This is the left end of a glued cabinet, 600 high and 400 mm deep, under a workbench. Sizes in mm from the inner face, rear edge and underside.

- Cabinet bottom: 12 sockets open to its end, at 32 pitch, the first 24 from the rear. Each is 17.1 wide below, narrowing at 8° a flank over 18 height, with R3 upper rims. Straight flanks run 12 in from the outer face; round ends follow.
- Back panel tongue: 4.4 thick, centred 6.8 from the rear, entering 4.
- Two stretchers under the top edge: 8 mm dowels at height 590; 20, 60, 340 and 380 from the rear; entering 12.
- Shelf pins, 5 x 16, half sunk, 50 and 346 from the rear: height 300, plus one step of 32 up and down.
- Post behind: 7 mm connector screws at heights 70 and 530, 10 out from the inner face, entering 30. They carry 135 N down and 20 N·m forward from the loaded shelves; a 200 N hand on the upper shelf's front corner, 290 out from the post, adds 200 N and 58 N·m.
- Angle brackets: 4 mm screws at height 580, 140 and 260 from the rear.
- 2,000 a year.

Edge-glued ash, 20 mm thick with upright grain, suits a panel that carries weight down and holds screws in its rear edge. The post's 78 N·m, shelves and hand together, levering on the top edge, pulls only about 147 N on the lower screw (78 / 0.53 m). A 5 mm pilot, 32 deep, is enough for each.

The lower end has twelve tails, 17 wide at the tip, cut with the board flat on the router. Only the outer 12 mm of thickness forms tails. The inner 8 mm stops 18 up as a shoulder and covers the sockets' round ends. The tails widen downward, so the bottom cannot drop away even if the glue weakens. Their roots have the cutter-friendly R3 that the socket rims expect.

The back groove is 5 wide, 4 deep and runs the full height, so it needs no stopped cut. Dowel holes are 13 deep for 12 of dowel, which leaves room for glue. Upright edges are rounded 1.5 mm and the lower outer edge 4 mm.

The part in FreeCAD (millimetres):

```python
"""Left side. end is -1 for the left side and 1 for the right; x = 0 is the inner face."""

from math import radians, tan
import FreeCAD as App
import Part
from FreeCAD import Vector

T = 20
EDGE_R = 1.5
GLUE_PLAY = 0.1
DOWEL_ROOM = 1
FOOT_H, CAB_H, CAB_D = 130, 600, 400
TAILS, TAIL_PITCH, TAIL_TIP, TAIL_ANGLE, CORNER_R = 12, 32, 17, 8, 4
HOUSING, TAIL_T = 2, 12  # each side stands in a shallow housing, and its shoulder covers the sockets' round ends
TAIL_R = 3
TAIL_H, TAIL_SLOPE = T - HOUSING, tan(radians(TAIL_ANGLE))
TAIL_ROOT = TAIL_TIP - 2 * TAIL_H * TAIL_SLOPE
STRETCHER_W, STRETCHER_DOWELS = 80, (-20, 20)
STRETCHER_Y = (-STRETCHER_W / 2, STRETCHER_W / 2 - CAB_D)
DOWEL_D = 8
DOWEL_IN_FACE = 12
FACE_DOWEL = (DOWEL_D + GLUE_PLAY, DOWEL_IN_FACE + DOWEL_ROOM)  # hole diameter and depth
BACK_T = 9
TONGUE = 4.4
GROOVE_W = 5
SIDE_GROOVE_DEPTH = 4
GROOVE_Y = TONGUE / 2 - BACK_T
CAB_SHELF_Z = 430
PIN_L = 16
PIN_HOLE = 5.1
PIN_Y = (-50, -346)
PIN_PITCH = 32
OUTER_FIX_Z = (200, 660)
FIX_SHANK = 48
FIX_PILOT = 5
FIX_GRIP = 18
FIX_DEPTH = FIX_SHANK - FIX_GRIP + 2
ANGLE_HOLE = 20
ANGLE_Y = (-140, -260)
PILOT_4 = 2.8
PILOT_DEPTH = 15
TAIL_Y = [(i - (TAILS - 1) / 2) * TAIL_PITCH - CAB_D / 2 for i in range(TAILS)]
END_DOWEL_Y = [y + dy for y in STRETCHER_Y for dy in STRETCHER_DOWELS]
PIN_HOLES = [(y, CAB_SHELF_Z + i * PIN_PITCH) for y in PIN_Y for i in (-1, 0, 1)]


def tail_outline(y):
    """Corners (y, z) of one tail, from its root round its tip and back."""
    return [(y - TAIL_ROOT / 2, TAIL_H), (y - TAIL_TIP / 2, 0),
            (y + TAIL_TIP / 2, 0), (y + TAIL_ROOT / 2, TAIL_H)]


def face_holes(points, d, depth):
    """Holes (y, z) that run outwards from the inner face."""
    return [Part.makeCylinder(d / 2, depth, Vector(0, y, z), Vector(end, 0, 0))
            for y, z in points]


end = -1

side = Part.makeBox(T, CAB_D, CAB_H, Vector(min(0, end * T), -CAB_D, 0))
side = side.makeFillet(EDGE_R, [e for e in side.Edges
                                if abs(e.CenterOfMass.z - CAB_H / 2) < 1e-4])

# shoulder beside the tails
shoulder = T - TAIL_T
side = side.cut(Part.makeBox(2 * shoulder, CAB_D, TAIL_H, Vector(-shoulder, -CAB_D, 0)))

# gaps between the tails, run out past the front, rear and bottom
outline = [(-CAB_D - T, -T), (-CAB_D - T, TAIL_H),
           *[p for y in TAIL_Y for p in tail_outline(y)],
           (T, TAIL_H), (T, -T)]
wire = Part.makePolygon([Vector(0, y, z) for y, z in outline + outline[:1]])
gaps = Part.Face(wire).extrude(Vector(end * T, 0, 0))
gaps = gaps.makeFillet(TAIL_R, [e for e in gaps.Edges
                                if abs(e.CenterOfMass.z - TAIL_H) < 1e-4
                                and abs(e.CenterOfMass.x - end * T / 2) < 1e-4])
side = side.cut(gaps).removeSplitter()

# outer corners of the tail tips
side = side.makeFillet(CORNER_R, [e for e in side.Edges
                                  if abs(e.CenterOfMass.z) < 1e-4
                                  and abs(e.CenterOfMass.x - end * T) < 1e-4])

# groove for the back
side = side.cut(Part.makeBox(2 * SIDE_GROOVE_DEPTH, GROOVE_W, CAB_H,
                             Vector(-SIDE_GROOVE_DEPTH, GROOVE_Y - GROOVE_W / 2, 0)))

# stretcher dowels
holes = face_holes([(y, CAB_H - T / 2) for y in END_DOWEL_Y], *FACE_DOWEL)
# shelf pins
holes += face_holes([(y, z - FOOT_H) for y, z in PIN_HOLES], PIN_HOLE, PIN_L / 2)
# angle bracket pilots
holes += face_holes([(y, CAB_H - ANGLE_HOLE) for y in ANGLE_Y], PILOT_4, PILOT_DEPTH)
# post screws
holes += [Part.makeCylinder(FIX_PILOT / 2, FIX_DEPTH,
                            Vector(end * T / 2, 0, z - FOOT_H), Vector(0, -1, 0))
          for z in OUTER_FIX_Z]
side = side.cut(holes).removeSplitter()

result = side
Part.show(result)
```
